A toothed belt drives a sweeper's roller brush in the dustiest corner of the machine, and needs a closed wall round it between the steel arm that carries both pulleys and a side plate 40 mm further out, past which the arm swings a few degrees. Three M5 screw heads stand 2.75 mm proud of that plate's inner face, one of them 41 mm from the axis of the roller's pulley, and the arm has 0.7 mm of side play each way. The belt's back runs at a radius of 39.4 mm round the roller's pulley and 12.3 mm round the motor's, 106.55 mm away; four M4 motor screws with 7.6 mm heads stand on a 45 mm circle and can shift 1.5 mm outward for tightening. A hex key must reach the motor pulley's set screw from the end away from the roller, and a rubber skirt with its clamp strip, 4 mm thick together, lies on the arm below the roller's pulley; 400 a year.

The guard is one band of 2 mm S235, laser cut flat, rolled round both ends and welded to the arm, then coated with it. A band needs no tool and follows the belt closely.

Its inner radius is 42.5 mm at the roller's pulley, 3.1 mm outside the belt. At the motor it is 29 mm, because the screw heads reach 27.4 mm from the pulley's nominal centre when the motor is shifted outward.

The band is 35 mm wide, which covers the belt. That leaves 5 mm to the side plate and 2.25 mm to the screw head that stands over the band's edge, or 1.55 mm with the arm's side play taken up. A band of 36.5 mm would close the gap at the plate to 3.5 mm, but would clear the head by only 0.75 mm, and the side play would take all but 0.05 mm of that: it could rub on the head when the arm swings.

The band's ends don't meet: a 7 mm seam stays open at the motor's far end, and the hex key goes in there. Below the roller's pulley the first 5 mm of width is cut away, which clears the skirt and its strip by 1 mm.

CAD program (CadQuery, mm):

```python
"""Belt guard. A band round the belt, from the drive arm to the side plate. x runs from the roller to the motor."""

import math
import cadquery as cq

THIN = 2
BELT_C = 106.55
BELT_SLANT = 55
RUBBER_T = 2
GUARD_W, GUARD_RS, GUARD_NOTCH, GUARD_SEAM = 35, (42.5, 29), (40, 57), 7  # the width clears the screw heads on the side plate; the key for the motor pulley's set screw passes through the seam
GUARD_LEAN = math.asin((GUARD_RS[0] - GUARD_RS[1]) / BELT_C)


def guard_outline(grow):
    big, small = (r + grow for r in GUARD_RS)
    nx, ny = math.sin(GUARD_LEAN), math.cos(GUARD_LEAN)
    start, end = (nx * big, ny * big), (BELT_C + nx * small, ny * small)
    return (
        cq.Workplane("XY")
        .moveTo(*start)
        .lineTo(*end)
        .threePointArc((BELT_C + small, 0), (end[0], -end[1]))
        .lineTo(start[0], -start[1])
        .threePointArc((-big, 0), start)
        .close()
    )


outer, inner, spread = guard_outline(THIN), guard_outline(0), GUARD_SEAM / 2 / GUARD_RS[1]
seam = (
    cq.Workplane("XY")
    .polyline([(BELT_C, 0), (BELT_C + 40, -40 * spread), (BELT_C + 40, 40 * spread)])
    .close()
    .extrude(GUARD_W)
)

# room for the side skirt
drop, half = GUARD_NOTCH
notch = (
    cq.Workplane("XY")
    .polyline([(0, 0), (drop, -half), (2 * drop, 0), (drop, half)])
    .close()
    .extrude(RUBBER_T + THIN + 1)
    .rotate((0, 0, 0), (0, 0, 1), 90 + BELT_SLANT)
)

guard = outer.extrude(GUARD_W).cut(inner.extrude(GUARD_W)).cut(seam).cut(notch)

result = guard
```
